Four small steering thrusters stand out from a space tug, each on two tubes. This bracket holds the inner ends of one pair; 24 a year are needed.

- It hangs under the rear plate. Screws enter M4 threads in the plate at radius 298 on the centreline, and at radius 386, 9 mm to each side.
- The tubes are 8 mm across and point outward. They lie 9 and 23 mm below the plate, and start no farther out than radius 395.
- The thruster head weighs about 0.1 kg, at radius 684. At 8.5 g, head and tubes together put some 3 N m on the tubes' roots.
- Two water lines of 2.2 mm and three leads of up to 2 mm arrive from the axis side. Each tube takes one line and one valve lead; the heater's lead runs between the tubes.
- Lines and leads must be reachable until the bracket is screwed on.

Lines and leads must change places between the inner end and the tubes, so the bracket is a box with a bay in it. The bay is 64 by 22 mm and open at the top: a fitter lays everything in, and the rear plate then closes it.

It is milled from 6061 bar, 28 mm wide and 32 mm high. The two tube sockets are 8.1 mm across and 18 mm deep, for bonding. The 3 N m act as a pair of forces 14 mm apart, about 210 N a tube, or 0.5 MPa over 450 mm² of bond. Behind each socket a 5.5 mm hole leads into the bay, and a 3.4 mm hole between them takes the heater's lead. Two 5.5 mm ways enter from the axis side.

Screw heads are sunk 4.5 mm into the underside. The two outer screws pass beside the sockets with 2.7 mm of metal between. A 6 mm web with a triangular window runs inward to radius 236.

The model, in build123d:

```python
"""Boom bracket. Socket for the two tubes; lines and leads are sorted in a bay that the rear plate closes.

x is the radius from the tug's axis; z runs up from the bracket's underside to the plate at z = 32.
"""

from build123d import *

BOOM_S = 446
AFT_S = 478
BOOM_NOSE, BOOM_ROOT, BOOM_END, BOOM_W, BOOM_H = 236, 290, 395, 28, AFT_S - BOOM_S
TUBE_D = 8
TUBE_PITCH = 14
BOOM_SOCKET = 18
BOOM_BAY = (306, 370)
BOOM_WAY_Y = 7
BOOM_SCREWS = [(298, 0), (386, -9), (386, 9)]
CLEAR = {3: 3.4, 4: 4.5, 5: 5.5, 6: 6.6}
UP = (0, 0, 1)
STANDING = (Align.CENTER, Align.CENTER, Align.MIN)
FROM_CORNER = (Align.MIN, Align.MIN, Align.MIN)


def level(spots, z):
    return [(x, y, z) for x, y in spots]


def drill(spots, way, *steps):
    """A stepped hole from each spot along way; steps are (diameter, depth)."""
    with Locations(*[Plane(spot, z_dir=way) for spot in spots]):
        for diameter, depth in steps:
            Cylinder(diameter / 2, depth, align=STANDING, mode=Mode.SUBTRACT)


def drill_point(spots, way, diameter):
    """The cone that a drill of 118 degrees leaves at the bottom of a hole."""
    with Locations(*[Plane(spot, z_dir=way) for spot in spots]):
        Cone(diameter / 2, 0, 0.3 * diameter, align=STANDING, mode=Mode.SUBTRACT)


def block(xs, ys, zs, mode=Mode.ADD):
    with Locations((xs[0], ys[0], zs[0])):
        Box(xs[1] - xs[0], ys[1] - ys[0], zs[1] - zs[0], align=FROM_CORNER, mode=mode)


tube_z = [BOOM_H / 2 + side * TUBE_PITCH / 2 for side in (-1, 1)]
with BuildPart() as bracket:
    block((BOOM_ROOT, BOOM_END), (-BOOM_W / 2, BOOM_W / 2), (0, BOOM_H))
    with BuildSketch(Plane.XZ):
        Polygon((BOOM_NOSE, 0), (BOOM_ROOT, 0), (BOOM_ROOT, BOOM_H), (BOOM_ROOT - 10, BOOM_H), (BOOM_NOSE, 3), align=None)
        with BuildSketch(mode=Mode.SUBTRACT) as window:
            Polygon((BOOM_NOSE + 11, 5), (BOOM_ROOT - 6, 5), (BOOM_ROOT - 6, BOOM_H - 3), align=None)
            fillet(window.vertices(), 3.5)
    extrude(amount=3, both=True)
    with BuildSketch(Plane.XY.offset(3)):
        with Locations((sum(BOOM_BAY) / 2, 0)):
            RectangleRounded(BOOM_BAY[1] - BOOM_BAY[0], BOOM_W - 6, 5.5)
    extrude(amount=BOOM_H, mode=Mode.SUBTRACT)
    drill([(BOOM_END, 0, z) for z in tube_z], (-1, 0, 0), (TUBE_D + 0.1, BOOM_SOCKET), (5.5, BOOM_END - BOOM_BAY[1]))
    drill_point([(BOOM_END - BOOM_SOCKET, 0, z) for z in tube_z], (-1, 0, 0), TUBE_D + 0.1)
    drill([(BOOM_END, 0, BOOM_H / 2)], (-1, 0, 0), (3.4, BOOM_END - BOOM_BAY[1]))
    drill([(BOOM_ROOT, side * BOOM_WAY_Y, BOOM_H / 2) for side in (-1, 1)], (1, 0, 0), (5.5, BOOM_BAY[0] - BOOM_ROOT + 6))
    drill(level(BOOM_SCREWS, 0), UP, (CLEAR[4], BOOM_H), (7.5, 4.5))

result = bracket.part
```
